Two parallel blades, 9.5 mm apart, form the moving contact of a 600 A knife switch; design the blade, of which 1,800 are needed a year. Distances run from the hinge axis. The blade turns on a 13.9 mm sleeve there, pressed against its terminal with 435 N. At the far end it grips two jaw horns that cross it, some 20 mm wide and centred 286 and 324 mm out, with a spring-loaded M10 bolt at 305 mm. Further M10 bolts carry the pushrod at 125 mm and an auxiliary blade at 165 mm. Each blade takes 300 A. If the jaw seizes, the pushrod loads the pair with 2.5 kN across the blades. The air inside is outdoor air, sometimes damp.

Conductivity and bending in one flat piece point to copper bar. I take 38.1 x 6.35 mm, cut to 357 mm, with the holes and the 10 mm end corners milled. Silver plating keeps the contact faces low in resistance in damp air.

The full section carries 300 / 242 = 1.2 A/mm², and 1.7 beside a 10.2 mm bolt hole.

With the jaw seized, the blade is a beam on hinge and jaw. Its share is 1.25 x 125 x 180 / 305 = 92 N m at the pushrod, or 61 MPa across the hole. Soft copper could yield there, so the bar must be hard-drawn.

The blade ends at 335 mm, about level with the far edge of the outer horn, so both horns bear on it over nearly their full width. The hinge hole is 14 mm, a close running fit on its sleeve.

CAD program (CadQuery, mm):

```python
"""Main blade."""

import cadquery as cq

BAR = 6.35
INCH = 25.4
BUS_EDGE = 1.6
BLADE_L = 305
BLADE_W = 1.5 * INCH
PUSH_AT, ARC_AT = 125, 165  # along the blade: the pushrod's pin and the arcing blade's pivot
BLADE_ENDS = (-22, BLADE_L + 30)
CONTACT_BOLT = 10.2
HINGE_HOLE = 14


def blade_outline():
    """A little wider than the bar, so that the rounded corners run out of its edges."""
    low, high = BLADE_ENDS
    return (
        cq.Workplane("XY", origin=(0, (low + high) / 2, 0))
        .rect(BLADE_W + 0.4, high - low)
        .extrude(BAR)
        .edges("|Z")
        .fillet(10)
    )


low, high = BLADE_ENDS
result = (
    cq.Workplane("XY", origin=(0, (low + high) / 2, 0))
    .box(BLADE_W, high - low, BAR, centered=(True, True, False))
    .edges("|Y")
    .fillet(BUS_EDGE)
    .intersect(blade_outline())
    .copyWorkplane(cq.Workplane("XY", origin=(0, 0, BAR)))
    .pushPoints([(0, 0)])
    .hole(HINGE_HOLE)
    .pushPoints([(0, y) for y in (PUSH_AT, ARC_AT, BLADE_L)])
    .hole(CONTACT_BOLT)
)
```
